The front electronics of a washing drone need a removable roof. x is from the centreline, y rearward from the craft's centre, z above the ground.

- It is held by four posts with M4 studs, whose shoulders are at (±104, −354, 662) and (±100, −192, 742). The posts are screwed into it first; M4 screws from below then hold them, and let it off again.
- Below it is a fixed nose shell, 196 mm to each side. Its rim runs from z 631 at y −384 up to z 671 at y −273, then down to z 590 at y −226. Water must run off outside it.
- Behind it stands the tank: y −172 at z 746, y −154 at z 660.
- Cables inside rise to z 722.
- Two antennas with M12 studs and 36 mm bases need open sky at (±166, −270, 765).
- Folded arms pass beyond x ±215.
- The front rotor sweeps over its front edge: the blade tips pass at (0, −383, 690).
- Sun, rain and spray; 300 a year.

This is a large, light shell with many slopes, so I mould it in ASA, which keeps its colour and toughness in the sun. The wall is 2.5 mm throughout. Flat facets meet at angles and stiffen the shell, and a low ridge runs over the middle.

The roof is at z 765, well above the cables. The front slopes back and clears the rotor's blade tips by 17 mm. The hem follows the nose's rim and laps over its outside, so water drips off outside. The mould parts along that same hem. Its steepest run leans 3°, so the two halves shut without rubbing. The lower sides lean about 1° and the upper ones 10° for release.

The back wall follows the tank's face 2 to 3 mm away. On each side a rounded tower carries an antenna at roof height.

Four bosses reach down to the posts and are cored for M4 brass inserts. Inside corners have 1.5 mm radii.

The model, in build123d:

```python
"""Canopy."""

import functools
import math
from build123d import *

X, Y, Z = Vector(1, 0, 0), Vector(0, 1, 0), Vector(0, 0, 1)
SIDES = (1, -1)
CUT = Mode.SUBTRACT
FRAME_LOW, FRAME_TOP = 580, 630
DECK_T = 2
DECK_TOP = FRAME_TOP + DECK_T
COVER_WALL, CANOPY_TOP = 2.5, 765
COVER_CORNER, BOSS_ROOT = 1.5, 0.8  # radii in the inside corners of the covers, and at the roots of bosses
CANOPY_FACETS = [((0, -178, CANOPY_TOP), (100, -178, CANOPY_TOP), (0, -236, CANOPY_TOP)), ((0, -236, CANOPY_TOP), (100, -236, CANOPY_TOP), (0, -290, 752)), ((0, -407, 626), (149, -392, 628), (160, -299, 738)),
                 ((149, -392, 628), (200, -273, 669), (160, -299, 738)), ((200, -273, 660), (200, -158, 660), (182, -178, CANOPY_TOP)), ((200, -273, 660), (200, -158, 660), (201.5, -220, 584)),
                 ((0, -178, CANOPY_TOP), (100, -178, CANOPY_TOP), (0, -157, 659))]
CANOPY_RIDGE, CANOPY_RIDGE_SIDE = 3.5, ((74, -236, CANOPY_TOP), (44, -410, 628), (90, -236, 745))
CANOPY_HEM = [(-470, 622), (-392, 628), (-273, 669), (-232, 584), (-218, 584), (-214, 654), (-130, 661)]
TOWER = (166, -270)
TOWER_D = 52
TOWER_TOP = CANOPY_TOP
CANOPY_POSTS = [(104, -354, 30), (100, -192, 110)]  # x, y and length of the standoffs


def outline(points, grow=0.0):
    """A face through (u, v) or (u, v, corner radius), with all its sides moved out by grow."""
    spots = [Vector(p[0], p[1]) for p in points]
    hand = math.copysign(1, sum(a.cross(b).Z for a, b in zip(spots, spots[1:] + spots[:1])))
    bends = []
    for k, spot in enumerate(spots):
        a, b = (spot - spots[k - 1]).normalized(), (spots[(k + 1) % len(spots)] - spot).normalized()
        turn = math.atan2(a.cross(b).Z, a.dot(b))
        spot = spot + (a + b).cross(Z) * (hand * grow / (1 + a.dot(b)))
        if len(points[k]) < 3:
            bends.append((spot, None, spot))
            continue
        radius = max(points[k][2] + grow * hand * math.copysign(1, turn), 0.2)
        run = radius * math.tan(abs(turn) / 2)
        bends.append((spot - a * run, spot + (b - a).normalized() * (radius / math.cos(turn / 2) - radius), spot + b * run))
    edges = []
    for (start, middle, end), after in zip(bends, bends[1:] + bends[:1]):
        if middle is not None:
            edges.append(Edge.make_three_point_arc(start, middle, end))
        if (after[0] - end).length > 1e-6:
            edges.append(Edge.make_line(end, after[0]))
    return Face(Wire(edges))


def mirrored(points):
    return [(-p[0], *p[1:]) for p in reversed(points)]


def tan(degrees):
    return math.tan(math.radians(degrees))


def pad(shape, low, high, plane=Plane.XY, mode=Mode.ADD):
    """Extrudes a sketch, or an outline given by its corners."""
    extrude(plane.offset(low) * (outline(shape) if isinstance(shape, list) else shape), high - low, dir=plane.z_dir, mode=mode)


def drafted(points, base, tip, degrees, plane=Plane.XY, grow=0.0, mode=Mode.ADD):
    """An outline drawn from base to tip, narrowing by the draft angle."""
    loft([plane.offset(base) * outline(points, grow), plane.offset(tip) * outline(points, grow - abs(tip - base) * tan(degrees))], ruled=True, mode=mode)


def rod(at, along, d, length, end_d=None, mode=Mode.ADD):
    plane = Plane(at, z_dir=along)
    add(Solid.make_cone(d / 2, end_d / 2, length, plane) if end_d else Solid.make_cylinder(d / 2, length, plane), mode=mode)


def turned(profile, axis=Axis.Z, mode=Mode.ADD):
    """Revolves a profile of (diameter, place along the axis)."""
    plane = Plane(axis.position, x_dir=Y if abs(axis.direction.X) > 0.5 else X, z_dir=(Y if abs(axis.direction.X) > 0.5 else X).cross(axis.direction))
    revolve(plane * outline([(p[0] / 2, *p[1:]) for p in profile]), axis, mode=mode)


def faceted(facets, inside, wall=0.0, open_facets=()):
    """The convex solid behind the facets and their mirror images, less the wall; open facets have none."""
    with BuildPart() as body:
        with Locations(inside):
            Box(900, 900, 600)
        for facet in [*facets, *open_facets]:
            a, b, c = map(Vector, facet)
            out = (b - a).cross(c - a).normalized()
            out *= math.copysign(1, out.dot(a - Vector(inside)))
            a -= out * (wall if facet in facets else -(wall > 0))
            for side in SIDES if abs(out.X) > 1e-6 else (1,):
                split(bisect_by=Plane((side * a.X, a.Y, a.Z), z_dir=(side * out.X, out.Y, out.Z)), keep=Keep.BOTTOM)
    return body.part


def rounded(solid, radius):
    with BuildPart() as body:
        add(solid)
        if radius:
            fillet(body.edges(), radius)
    return body.part


def level(z):
    return (0, 0, z), (1, 0, z), (0, 1, z)


def bosses(cover, posts, clip):
    """Bosses from a cover's roof down to its standoffs, each cored for an M4 insert."""
    for x, y, length in posts:
        for s in SIDES:
            at = Vector(s * x, y, DECK_TOP + length)
            boss = Solid.make_cone(4.5, 5.2, 40, Plane(at)) & clip
            add(boss)
            fillet(cover.edges(Select.NEW), BOSS_ROOT)
            deep = max(boss.center().Z - at.Z, 5.5) * 2 - 4
            turned([(0, at.Z), (5, at.Z), (5, at.Z + 6), (4.6, at.Z + deep), (0, at.Z + deep)], Axis((at.X, at.Y, 0), Z), CUT)


@functools.cache
def canopy_body(wall=0.0, corner=0.0):
    inside, rim = (0, -260, 680), (level(FRAME_LOW - 10),)
    raised = [tuple(Vector(p) + Vector(0, -CANOPY_RIDGE, CANOPY_RIDGE) * k for p, k in zip(facet, lift)) for facet, lift in zip(CANOPY_FACETS[1:3], ((0, 0, 1), (1, 1, 1)))]
    ridge = [CANOPY_FACETS[0], CANOPY_FACETS[-1], *raised, CANOPY_RIDGE_SIDE, ((60, 0, 0), (60, 1, 0), (90, 0, 745))]
    lobes = [rounded(faceted(facets, inside, wall, rim), corner) for facets in (CANOPY_FACETS, ridge)]
    (x, y), r, brow = TOWER, TOWER_D / 2, CANOPY_FACETS[0][2][1]
    for flip in (list, mirrored):
        with BuildPart() as tower:
            drafted(flip([(x - r, y - r, r - 2), (x + r + 2, y - r, r - 2), (x + 14, y + 66), (x - r - 10, y + 66)]), TOWER_TOP - wall, 665, -1.7, grow=-wall)
            if corner:
                fillet(tower.edges().group_by(Axis.Z)[-1], corner)
        lobes.append(tower.part)
    with BuildPart() as body:
        add(lobes[0])
        for lobe in lobes[1:]:  # a radius at the foot of the ridge and of each tower
            add(lobe)
            if not wall:
                fillet([e for e in body.edges(Select.NEW) if abs(e.center().X) < x - r and e.center().Y < brow - 1 and e.center().Z > FRAME_LOW], COVER_WALL / 2)
    return body.part


with BuildPart() as canopy:
    add(canopy_body())
    add(canopy_body(COVER_WALL, COVER_CORNER), mode=CUT)
    pad([(CANOPY_HEM[0][0], 500), *CANOPY_HEM, (CANOPY_HEM[-1][0], 500)], -250, 250, Plane.YZ, CUT)
    bosses(canopy, CANOPY_POSTS, canopy_body(COVER_WALL / 2))
    for s in SIDES:
        rod((s * TOWER[0], TOWER[1], TOWER_TOP - 4), Z, 12.6, 5, 12.3, CUT)

result = canopy.part
```
